- The wearer grips two of these, one on each half of a wrist, to release an artificial hand: a 10° turn, then a 1.8 mm lift.
- Datum: wrist axis, z from the wrist's lower end, angles from the part's middle.
- Inside it: a fixed collar of 35 mm diameter.
- It moves an inner sleeve through four radial spacers, 2.5 mm thick, at ±22.5° and ±67.5°, z 13.5. Their outer ends lie on a 35.2 mm circle, with M1.6 threads behind them.
- The spacers pass through gates in the collar, z 12.2 to 16.7. Over the whole turn, the outermost gate edges reach 81.6° either way. Small springs beside the gates, z 13 to 15.8, must not fall out.
- Room: from z 10 to z 20.5, including the lift.
- Hand force: 0.2 N m, then 20 N. Rain and sweat.
- 600 a year.

A strip that only has to be gripped, and to cover some openings, needs no machining from solid. It is laser-cut from 1.2 mm sheet, rolled and anodised. 5052 takes the bend cold. The holes are drilled after rolling, in a jig, so they point at the axis.

The inside is rolled to 35.2 mm, which leaves 0.1 mm all round the collar. The band spans 163°, or 81.5° each way, so it covers the gates almost to their edges at both ends of the turn. It is 5.4 mm high, from z 11.3 to 16.7. That shuts the gates at rest and still holds the springs in when lifted, with 2 mm left above.

Four 90° countersinks take M1.6 screws, whose heads end below the surface. The corners have a 1.5 mm radius, for fingers and cuffs. Two 0.8 mm pinholes lie between the screws.

The part in OpenSCAD (millimetres):

```openscad
// Wrist band. One half of the release ring, which turns and slides on the collar.
// Here z = 0 is the band's half height, which is z 14 on the wrist; X points to the band's middle.

$fn = 96;
eps = 0.01;

M1_6_CLEAR = 1.7;
M1_6_SINK_D = 3.3;
BAND_BORE = 35.2;
BAND_T = 1.21;
BAND_H = 5.4;
BAND_R = 1.5;
BAND_SPAN = 163;
BAND_SCREWS = [-67.5, -22.5, 22.5, 67.5];
BAND_SCREW_Z = -0.5;
PINHOLES = [-45, 45];
PINHOLE_D = 0.8;

inner = BAND_BORE / 2;
outside = BAND_BORE + 2 * BAND_T;

// Places whose Z points outward from the band.
module on_band(angles, diameter) {
    for (angle = angles)
        rotate([0, 0, angle])
            translate([diameter / 2, 0, BAND_SCREW_Z])
                rotate([0, 90, 0])
                    children();
}

module ring() {
    linear_extrude(height = BAND_H + 2 * eps, center = true)
        difference() {
            circle(d = outside, $fn = 360);
            circle(r = inner, $fn = 360);
        }
}

// A slab that ends the band at half its span, with rounded corners.
module end_slab() {
    rotate([0, 0, BAND_SPAN / 2])
        rotate([90, 0, 90])
            linear_extrude(height = outside + 2, center = true)
                translate([-outside / 2, 0])
                    offset(r = BAND_R)
                        square([outside - 2 * BAND_R, BAND_H - 2 * BAND_R], center = true);
}

module countersink_hole(r, sink_r, depth) {
    sink = sink_r - r; // 90 degree countersink
    translate([0, 0, -depth])
        cylinder(r = r, h = depth + eps);
    translate([0, 0, -sink])
        cylinder(r1 = r, r2 = sink_r + eps, h = sink + eps);
}

module hole(r, depth) {
    translate([0, 0, -depth])
        cylinder(r = r, h = depth + eps);
}

difference() {
    intersection() {
        ring();
        end_slab();
        mirror([0, 1, 0]) end_slab();
    }
    on_band(BAND_SCREWS, outside)
        countersink_hole(M1_6_CLEAR / 2, M1_6_SINK_D / 2, 2);
    on_band(PINHOLES, outside)
        hole(PINHOLE_D / 2, 2);
}
```
